- A flush hand pull for the rear cargo door of a delivery vehicle. The door swings upward, and people use the pull when the door's drive is off. Shut, its plane leans 30° from upright, with the outer face tilted to the sky.
- The door's skin is 3 mm plastic, gently crowned both ways. It has a cut-out 113 mm wide and 77 high with 6 mm corners, on the door's middle line, 192 mm below the origin of the door's plane. Behind the cut-out, the claw of the door's latch reaches to 36 mm from the skin's outer face.
- Four fingers must hook in and pull outward or upward with 150 N.
- It should stand no more than 5 mm proud of the skin, and no water may pass into the cargo bay.
- Rain, sun and gloves. White, like the door.
- Needed: five a year.

A rim that fits a crowned skin, a closed pocket and a finger plate make one printed piece in PA12; moulding it would need a tool for five a year.

The rim is 130 × 94 mm, so it laps the skin all round the cut-out. It stands 3 mm proud and leaves 0.12 mm for adhesive. Behind it a closed pocket with 4 mm walls and a 3 mm floor keeps the water out of the bay. Its floor lies 29 mm below the skin, and its back clears the latch's claw by 4 mm.

A plate 4 mm thick and 36 high covers the pocket's upper half, tied into both side walls. Fingers enter below it through a gap 104 mm wide and 31 high, and find 26 mm of room behind. Spread over the 104 mm span, 150 N bends the plate by 150 × 104 / 8 = 1,950 N mm. Its modulus of 96 mm³ makes that 20 MPa, which PA12 carries. It is sanded and painted.

The door leans 30°, so a plain lower wall, 27.5 mm deep, would fall inward and keep a pool 27.5 × sin 30° = 14 mm deep, about 23 ml, which wets gloves and can freeze. A ramp therefore fills the lower corner, from the rim's edge to a line 20 mm up the floor. A level ramp would take 27.5 × tan 30° = 16 mm. This one climbs 20 mm up the door in 28 mm of depth, which is 35.5°, so it drains outward at 5.5° and runs out over the rim without a lip. It leaves the fingers 24 mm between ramp and plate.

The part in CadQuery (millimetres):

```python
"""Door grip. Flush pull of the rear door: a rim on the skin, and a pocket with a plate to hook the fingers under."""

import cadquery as cq

BOND = 0.12
CROWN = ((-500, 631, 160), (-250, 740, 148), (0, 751, 132), (270, 707, 110), (540, 614, 84))
BEVEL_H = 10
GRIP_V, GRIP_W, GRIP_H, GRIP_RIM = -192, 130, 94, 9
GRIP_RAMP = (20, 28)  # in the pocket's lower corner: up the floor, and out along the wall, just past the rim's face


def steps(start, end, count):
    return [start + (end - start) * k / (count - 1) for k in range(count)]


def fair(stations, values):
    """The fair curve through values at their stations."""
    terms = list(values)
    for order in range(1, len(terms)):
        for k in range(len(terms) - 1, order - 1, -1):
            terms[k] = (terms[k] - terms[k - 1]) / (stations[k] - stations[k - order])

    def value(place):
        total = 0
        for station, term in zip(stations[::-1], terms[::-1]):
            total = total * (place - station) + term
        return total

    return value


def lifted(surface, u, v, lift):
    """The point of surface(u, v), moved by lift along the normal."""
    point = surface(u, v)
    normal = (surface(u + 0.2, v) - point).cross(surface(u, v + 0.2) - point).normalized()
    return point + normal * lift


def dome_of(crown):
    """The dome on which a door's edge lies, as a height over the door's plane."""
    height, drop = (fair([row[0] for row in crown], [row[k] for row in crown]) for k in (1, 2))
    return lambda u, v: cq.Vector(u, v, height(v) - drop(v) * (0.85 * (u / 500) ** 2 + 0.15 * (u / 500) ** 4))


def under(surface, us, vs, lift=0, depth=800):
    """All that lies under a patch of the surface."""
    points = [[lifted(surface, u, v, lift) for v in vs] for u in us]
    patch = cq.Face.makeSplineApprox(points, tol=1e-3, minDeg=3, maxDeg=6)
    return cq.Solid.extrudeLinear(patch, cq.Vector(0, 0, -depth))


def door_near(crown, u, v, size, lift):
    """What lies under a small patch of a door's outer face, moved by lift, in the door's plane."""
    return under(dome_of(crown), steps(u - size, u + size, 10), steps(v - size, v + size, 10), BEVEL_H + lift, depth=300)


top, seat, face, back = (door_near(CROWN, 0, GRIP_V, 90, lift) for lift in (3, BOND, 1, -3))
width, height = GRIP_W - 2 * GRIP_RIM, GRIP_H - 2 * GRIP_RIM
level = cq.Vector(0, GRIP_V, dome_of(CROWN)(0, GRIP_V).z - 22)
plate = (
    cq.Workplane("XY", origin=level)
    .center(0, 15)
    .rect(width - 4, 36)
    .extrude(60)
    .intersect(cq.Workplane(obj=face))
    .cut(cq.Workplane(obj=back))
)
up, out = GRIP_RAMP
# the ramp drains rain outward while the door is shut
ramp = cq.Plane(
    origin=level + cq.Vector(0, up + 4 - height / 2, 3),
    xDir=(1, 0, 0),
    normal=(0, out, up),
)
pocket = (
    cq.Workplane("XY", origin=level + cq.Vector(0, 0, 3))
    .rect(width - 8, height - 8)
    .extrude(60)
    .edges("|Z")
    .fillet(3)
    .intersect(cq.Workplane(ramp).rect(200, 200).extrude(100))
)
tub = cq.Workplane("XY", origin=level).rect(width, height).extrude(60).edges("|Z").fillet(6)
grip = (
    cq.Workplane("XY", origin=level)
    .rect(GRIP_W, GRIP_H)
    .extrude(60)
    .edges("|Z")
    .fillet(8)
    .cut(cq.Workplane(obj=seat))
    .union(tub)
    .intersect(cq.Workplane(obj=top))
    .cut(pocket)
    .union(plate)
)

result = grip
```
